In a tool changer's lock, a 4 mm hardened ball slides out of an aluminium body to catch a post. Design the guide that it slides in; two per changer make 2,000 a year. All lengths run outward from a shoulder in the body. The guide is pushed against that shoulder, through a reamed 5.5 mm hole, and must stay there without further fixing. The shoulder has a 4.2 mm opening for the ball. The post's socket begins 1.85 mm out, and nothing may stand into it. The ball's centre travels from −0.17 to 1.31 mm, and carries its full load at 1.07 mm. There the post pushes it sideways, square to its travel, with up to 155 N. The ball's free play decides how evenly the lock clamps, so keep it to a few hundredths. The place is greased.

With 0.02 mm of play, a ball pressed sideways with 155 N touches its bore along a thin arc, about 0.1 mm wide. In bare aluminium the pressure there would peak near 800 MPa, about where even 7075-T6 begins to dent, and the ball would rub there at every lock. So the guide is 100Cr6, turned in one chucking, hardened through, and ground outside and in.

It is 1.8 mm long, which ends 0.05 mm short of the socket and supports the ball well to both sides of its loaded place at 1.07 mm.

The outside is 5.52 mm, a 0.02 mm press in the reamed hole. The press closes the bore by about 0.01 mm, so it is ground to 4.03 mm and leaves the ball 0.02 mm of play.

The first 0.5 mm is a nose 5.3 mm across. It leads the bush in straight, and lies at the bottom of the hole, where the reamer does not cut to full size. The wall is about 0.75 mm.

The model, in build123d:

```python
"""Ball bush."""

from build123d import *

EDGE = 0.2
PRESS = 0.02  # of ground steel in reamed aluminium
BUSH_D = 5.5
BUSH_BORE = 4.03
BUSH_L = 1.8
BUSH_NOSE_D, BUSH_NOSE_L = 5.3, 0.5  # leads it in, and lies where the reamer stops


def half_section(points, plane=Plane.XZ):
    """The (radius, length) outline of a round piece or bore."""
    with BuildSketch(plane) as section:
        with BuildLine():
            Polyline(points, close=True)
        make_face()
    return section.sketch


def bush_profile():
    nose, r = BUSH_NOSE_D / 2, (BUSH_D + PRESS) / 2
    return [(nose, 0), (nose, BUSH_NOSE_L), (r, BUSH_NOSE_L + EDGE), (r, BUSH_L)]


with BuildPart() as bush:
    revolve(half_section([(BUSH_BORE / 2, 0), *bush_profile(), (BUSH_BORE / 2, BUSH_L)]))

result = bush.part
```
